Wanted: a carrier for the electronics in the left bay of a combat robot, 2 a year. It is screwed in from below and comes out with everything on it.

Datum: robot's middle, front lip and floor (x, y, z).

- Bay: x 37.5 to 58.5, floor at z 5.5. Wires cross in front, up to y 91.9. Behind, a magnet cup of radius 9.8 stands at (48, 170.5).
- Wood screws 3 × 10 come up through the 2.5 mm base at (43, 96) and (43, 157).
- Air slots in the base, 14 × 4, lie at x 48, from y 105 to 133.
- A speed controller, 5 × 12 × 24 high, stands taped at the outer side, y 93 to 105.
- A power board, x 39 to 57 and y 108 to 178, has its underside at z 24 and 2.2 mm screws at (48, 111.8) and (53, 155).
- A plug is pulled upward off the board at (50.3, 143.5). Allow 40 N.

The pull on the plug decides this part. The rear board screw takes 40 × 31.7 / 43.2 = 29 N, and it stands 10 mm from the nearest screw into the base. A thin floor would flex there. So a rib 3 wide and 8.5 high runs from the board's rear post to that screw's boss: 29 N × 10.2 mm over a section modulus of 36 mm³ is about 8 MPa.

PETG, printed solid on its floor, is enough for that, and every post and wall grows straight up without supports.

The floor is 1.6 thick, with two windows that let air up from the base's slots. Posts of 5.2 mm carry the board at z 24. The wall behind the controller rises to z 30, but ends at y 106.5, because the board's edge would meet it further back; from there only a low rim goes on. The tray ends at y 160.5, just short of the magnet cup.

The part in build123d (millimetres):

```python
"""Left tray. Carries the electronics of one bay.."""

from build123d import *

SHEET = 9.5
BASE_Z, BASE_T = 3, 2.5
DECK = BASE_Z + BASE_T
INNER_IN, OUTER_OUT = 28, 68
INNER_OUT, OUTER_IN = INNER_IN + SHEET, OUTER_OUT - SHEET
BAY_MID = (INNER_OUT + OUTER_IN) / 2
FIT = 0.2
PETG_PILOT = 2.45
BOSS_R, BOSS_H = 3.2, 8.5  # for a screw from below
TRAY_Y, TRAY_X, TRAY_FLOOR, TRAY_RIB, TRAY_SCREWS = (92, 160.5), (39, 56.7), 1.6, 3, [(43, 96), (43, 157)]
ESC_SIZE = (5, 12, 24)
ESC_TOP = DECK + TRAY_FLOOR + ESC_SIZE[2]
BOARD_AT = (BAY_MID, 143, 24)
BOARD_SIZE = (18, 70)
BOARD_HOLES = [(0, -31.2), (5, 12)]


def rounded(corners, radius=0):
    """A polygon. A third number at a corner is its own radius."""
    with BuildSketch() as s:
        Polygon(*[c[:2] for c in corners], align=None)
        for c in corners:
            if r := (c[2] if len(c) > 2 else radius):
                fillet(s.vertices().sort_by_distance((*c[:2], 0))[0], r)
    return s.sketch


def oblong(u, v, radius=0):
    return rounded([(u[0], v[0]), (u[1], v[0]), (u[1], v[1]), (u[0], v[1])], radius)


def profile_at(x):
    return Plane.YZ.offset(x)


BOTTOM = (Align.CENTER, Align.CENTER, Align.MIN)
TOP = (Align.CENTER, Align.CENTER, Align.MAX)


def shifted(spots, by):
    return [(u + by[0], v + by[1]) for u, v in spots]


def handed(part, side, plane):
    if side > 0:
        return part
    with BuildPart() as p:
        add(part)
        mirror(about=plane, mode=Mode.REPLACE)
    return p.part


side = 1

(inner, wall), (front, rear), low = TRAY_X, TRAY_Y, DECK + 4
last = BOARD_AT[1] - BOARD_SIZE[1] / 2 - 1.5 if side > 0 else rear
with BuildPart() as p:
    extrude(Plane.XY.offset(DECK) * oblong((inner, OUTER_IN - FIT), TRAY_Y), TRAY_FLOOR)
    extrude(profile_at(wall) * rounded([(front, DECK), (last, DECK), (last, ESC_TOP - 1, 2), (front, ESC_TOP - 1, 2)]), OUTER_IN - FIT - wall)
    extrude(profile_at(wall) * oblong(TRAY_Y, (DECK, low)), OUTER_IN - FIT - wall)
    for span in ((front + 9, front + 16), (front + 24, rear - 10)):
        extrude(Plane.XY.offset(DECK) * oblong((inner + 2.5, wall - ESC_SIZE[0]), span, 2), TRAY_FLOOR, mode=Mode.SUBTRACT)
    if side > 0:  # a rib leads the pull on the plug from the board's rear post to the screw
        with BuildSketch(Plane.XY.offset(DECK)):
            SlotArc(Edge.make_line(TRAY_SCREWS[1], shifted(BOARD_HOLES, BOARD_AT)[1]), TRAY_RIB)
        extrude(amount=BOSS_H)
    with Locations(*[(x, y, DECK) for x, y in TRAY_SCREWS]):
        Cylinder(BOSS_R, BOSS_H, align=BOTTOM)
        Cylinder(PETG_PILOT / 2, BOSS_H, align=BOTTOM, mode=Mode.SUBTRACT)
    if side > 0:
        with Locations(*[(*spot, BOARD_AT[2]) for spot in shifted(BOARD_HOLES, BOARD_AT)]):
            Cylinder(2.6, BOARD_AT[2] - DECK, align=TOP)
            Hole(1.8 / 2, 7)

result = handed(p.part, side, Plane.YZ)
```
